A bright metallic grille closes the front of a toy racer's nose. It is trim only, but a child must not be able to pick it out.

Datum: foot of the nose's front, on the centre line, in an upright plane.
- The seat is an arch seen from ahead, 17.3 mm wide at its foot (3.85 mm up), 12.3 mm at its top (17.85 mm up), with top corners of 5.65 mm radius.
- The front leans back by 28°. Measured square to it, the seat's floor lies 0.8 mm behind and the surrounding bezel ends 0.9 mm in front.
- A level 3 mm hole, 7.5 mm up on the centre line, goes through the front wall into the hollow nose. On the hole's axis, the wall's inner face lies 6.8 mm behind the datum plane.
- The nose is ABS.
- No sharp edges.
- 50,000 a year.

The metallic look comes from chrome plating, which takes well on ABS, so the insert is moulded in ABS and plated.

It follows the seat with 0.15 mm of clearance all round. At 1.6 mm thick it ends 0.1 mm below the bezel, so a fingernail finds no edge to lift. The front edge is rounded by 0.6 mm.

The grille is four grooves, 8.8 mm wide, 0.8 high and only 0.3 deep. They read as slats but leave the plate whole.

A 2.94 mm peg on the back locates the insert and takes the cement. It is masked during plating, because cement holds on bare ABS and not on chrome. The peg is level, like its hole, so the insert goes straight in from the front although its face leans back. Its tip is chamfered and stands 1 mm out of the hole inside the hollow nose, where there is a place for surplus cement. The mould parts along the raked back.

CAD program (CadQuery, mm):

```python
"""Nose insert."""

import math
import cadquery as cq

LEAD_IN = 0.3
NOSE_RAKE = 28
INSERT_W = 15
INSERT_Z = (4, 17.7)
INSERT_T, INSERT_PEG, INSERT_SLATS = 1.6, (0, 7.5), (6, 8.4, 10.8, 13.2)


def tan(degrees):
    return math.tan(math.radians(degrees))


NOSE = cq.Plane(origin=(0, 0, 0), xDir=(1, 0, 0), normal=(0, tan(NOSE_RAKE), 1))


def raked(back, front):
    """What lies between two distances from the nose's raked front."""
    return cq.Workplane(NOSE).workplane(offset=back).rect(120, 140).extrude(front - back)


half, (low, high) = INSERT_W / 2, INSERT_Z
arch = [(-half - 1, low), (half + 1, low), (half - 1.5, high), (1.5 - half, high)]

plate = (
    cq.Workplane("XY", origin=(0, 0, -20))
    .polyline(arch)
    .close()
    .extrude(25)
    .edges("|Z and <Y")
    .fillet(0.8)
    .edges("|Z and >Y")
    .fillet(half - 2)
    .intersect(raked(-INSERT_T / 2, INSERT_T / 2))
)
plate = plate.faces(cq.selectors.DirectionMinMaxSelector(NOSE.zDir)).edges().fillet(0.6)

# grille
slats = (
    cq.Workplane("XY", origin=(0, 0, -20))
    .pushPoints([(0, y) for y in INSERT_SLATS])
    .rect(8.8, 0.8)
    .extrude(25)
    .intersect(raked(INSERT_T / 2 - 0.3, 5))
)

# A round peg that has its size at its chamfered tip.
tip, root = -7.8, -INSERT_PEG[1] * tan(NOSE_RAKE) - 0.05
peg = (
    cq.Workplane("XY", origin=(*INSERT_PEG, tip))
    .circle(2.94 / 2)
    .extrude(root - tip)
    .faces("<Z")
    .chamfer(LEAD_IN)
    .intersect(raked(-10, 0))
)

result = plate.cut(slats).union(peg)
```
